A 12 kg crawler is lowered into manholes by a wire loop, and one of these on each side ties the loop to the body; 600 a year, always wet. It stands on the top edge of a brass side cover 7 mm thick, with two M3 threads 26 mm apart, and the hull's wall rises along the inner side of that edge. The loop's eye, 3 mm thick, swings on the post's outer face about an axis 19 mm above the edge, on a 5 mm pin held by an M3 screw. With jerks each side takes 180 N, and a pipe wall may pass 28 mm above the edge.

The narrow edge decides the layout. A single screw would let the post turn and twist the loop's axis, so I use a foot 34 mm long with a screw on each side of the eye. It is 6.8 mm wide, to stay clear of the hull's wall.

The post is milled from 304 flat bar. The foot is 4 mm thick, and 3.2 mm fillets lead into the upright, where the pull arrives. Toward the eye it thins to 4.6 mm, which brings the loop closer to the screws and lowers the bending on them.

The pivot pin stands in a 1 mm deep pilot, so the 180 N goes through its 5 mm body, and the M3 screw mainly clamps. The rounded top ends about 24 mm above the cover and passes under the pipe's wall.

The part in build123d (millimetres):

```python
"""Loop post. An eye plate; its two screws set it square to the loop's axis."""

from build123d import *

PITCH = {1.6: 0.35, 2: 0.4, 2.5: 0.45, 3: 0.5, 4: 0.7, 5: 0.8}
CLEARANCE = {1.6: 1.8, 2: 2.2, 2.5: 2.7, 3: 3.2, 4: 5, 5: 5.5}
PIN_D = 5
PIN_PILOT = 1
POST_H = 19
POST_T = 4.6
POST_FOOT_W, POST_FOOT_L, POST_FOOT_T, POST_SCREW_Y = 6.8, 34, 4, 13
UP, DOWN = (Align.CENTER, Align.CENTER, Align.MIN), (Align.CENTER, Align.CENTER, Align.MAX)
X = Vector(1, 0, 0)


def frame(origin, z_dir, x_dir=None):
    return Plane(origin, x_dir=x_dir, z_dir=z_dir).location


def seats(points, out):
    """Places on a face, z pointing out of the metal."""
    return [frame(point, out) for point in points]


def drilled(places, d, depth):
    with Locations(*places):
        Cylinder(d / 2, depth, align=DOWN, mode=Mode.SUBTRACT)


def tapped(places, d, depth):
    """A thread, with the tap drill two pitches deeper. Here both pass right through the 4.6 mm upright."""
    drilled(places, d, depth)
    drilled(places, d - PITCH[d], depth + 2 * PITCH[d])


def outline(*corners, on=Plane.XY):
    """A face through corners (u, v); (u, v, c) is chamfered by c, and ("arc", u, v) lies on an arc between its neighbours."""
    points = []
    for k, corner in enumerate(corners):
        if len(corner) == 3 and corner[0] != "arc":
            here = Vector(*corner[:2])
            points += [here + (Vector(*other[:2]) - here).normalized() * corner[2] for other in (corners[k - 1], corners[(k + 1) % len(corners)])]
        else:
            points.append(corner if corner[0] == "arc" else Vector(*corner))
    edges = []
    for a, b, c in zip(points, points[1:] + points[:1], points[2:] + points[:2]):
        if isinstance(a, Vector):
            edges.append(Edge.make_line(a, b) if isinstance(b, Vector) else Edge.make_three_point_arc(a, b[1:], c))
    face = Face(Wire(edges))
    return on * (face if face.normal_at().Z > 0 else -face)


def pivot_seats(places):
    drilled(places, PIN_D, PIN_PILOT)
    tapped(places, 3, 5.2)


def eye_flats(thickness, start):
    for s in (1, -1):
        with Locations((s * (thickness / 2 + 5), 0, start)):
            Box(10, 20, 20, align=UP, mode=Mode.SUBTRACT)


end = POST_FOOT_L / 2
with BuildPart() as post:
    with BuildSketch(Plane.YZ) as flank:
        add(outline((-end, 0), (end, 0), (end, POST_FOOT_T, 0.5), (6.5, POST_FOOT_T), (5.5, POST_H), ("arc", 0, POST_H + 5.3), (-5.5, POST_H), (-6.5, POST_FOOT_T), (-end, POST_FOOT_T, 0.5)))
        fillet(flank.vertices().sort_by_distance((0, POST_FOOT_T))[:2], 3.2)
    extrude(amount=POST_FOOT_W / 2, both=True)
    eye_flats(POST_T, POST_H - 7)
    pivot_seats(seats([(POST_T / 2, 0, POST_H)], X))
    drilled([Pos(0, s * POST_SCREW_Y, POST_FOOT_T) for s in (1, -1)], CLEARANCE[3], POST_FOOT_T)

result = post.part
```
